A track wheel needs its web: the part that joins the hoop to the hub. Eighty a year.

From the wheel's axis outward, the hub has a barrel of 160 diameter and a flange of 270, against which the web lies flat. The flange has eight M16 threads on a circle of 230. The hoop is 501 inside and 215 wide, and gets welded to the web, whose seating face is 80 from one edge of the hoop.

A wheel can see 59 kN radially, from any direction as it turns. It runs in sticky mud that shouldn't pack up on one side, and the wheel must come off the hub with a spanner.

The load lies nearly in the web's plane, so a flat plate does the job: 12.7 mm S355, laser-cut, with no bends.

The outside is 0.2 under the hoop's bore, so it drops in and welds without a gap. The centre hole of 160.6 slips over the barrel, and eight 18 mm holes take the M16 bolts that let the wheel come off.

Eight windows let mud through and save almost 4 kg. They start at radius 155, outside the hub's flange, and sit between the bolts, so that a spoke runs out from each bolt. Their sides splay to keep the spokes about 75 wide all the way. If one spoke carried the whole 59 kN, it would see 59,000 / (75 × 12.7) = 62 MPa. The hoop's middle lies 21 mm beside the web's, so the load also tilts the hoop, with 59,000 × 21 = 1,240,000 N mm. The eight spokes hold that like four at full lever, 192 from the axis, halfway between flange and hoop: 1,240,000 / (4 × 192) = 1,610 N sideways on the worst one. Over half its length of 115, that bends it with 1,610 × 57.5 / (75 × 12.7² / 6) = 46 MPa. Together that's 108 MPa, under a third of the 355 MPa at which the steel yields. The windows' corners have a radius of 16, because the load goes round with every turn and a sharp corner would start a crack.

The part in FreeCAD (millimetres):

```python
"""Idler disc."""

import math
import FreeCAD as App
import Part
from FreeCAD import Vector


def polar(radius, angle):
    return radius * math.cos(math.radians(angle)), radius * math.sin(math.radians(angle))


def circle_of(count, diameter, start=0):
    return [polar(diameter / 2, start + 360 * k / count) for k in range(count)]


T10 = 9.53
T13 = 12.7
WELD_PLAY = 0.2  # the web's outside diameter is so much smaller than the hoop's bore; the weld bead is left out
CLEAR = {3: 3.4, 4: 4.5, 5: 5.5, 6: 7, 8: 10, 10: 12, 12: 14, 16: 18, 20: 22}
IDLER_RIM_D = 520
HUBS = {"idler": (160, 270, 230, 8), "roller": (120, 205, 170, 5)}  # barrel, flange, bolt circle, bolts


def contour(corners, radius):
    """A polygon of corners (x, y), all rounded with the same radius."""
    points, spans = [Vector(x, y, 0) for x, y in corners], []
    for k, here in enumerate(points):
        before = (points[k - 1] - here).normalize()
        after = (points[(k + 1) % len(points)] - here).normalize()
        half = before.getAngle(after) / 2
        start = here + before * (radius / math.tan(half))
        middle = here + (before + after).normalize() * (radius / math.sin(half) - radius)
        end = here + after * (radius / math.tan(half))
        spans.append((start, middle, end))
    edges = []
    for (start, middle, end), (following, _, _) in zip(spans, spans[1:] + spans[:1]):
        edges.append(Part.Arc(start, middle, end).toShape())
        edges.append(Part.LineSegment(end, following).toShape())
    return Part.Face(Part.Wire(edges))


def disc(diameter, thickness, x=0, y=0):
    return Part.makeCylinder(diameter / 2, thickness, Vector(x, y, 0))


barrel, _, circle, bolts = HUBS["idler"]
window = contour([(155, -24), (222, -50), (222, 50), (155, 24)], 16).extrude(Vector(0, 0, T13))
windows = [window.rotated(Vector(0, 0, 0), Vector(0, 0, 1), 360 * (k + 0.5) / bolts) for k in range(bolts)]
holes = [disc(barrel + 0.6, T13)] + [disc(CLEAR[16], T13, x, y) for x, y in circle_of(bolts, circle)]

result = disc(IDLER_RIM_D - 2 * T10 - WELD_PLAY, T13).cut(holes + windows)
Part.show(result)
```
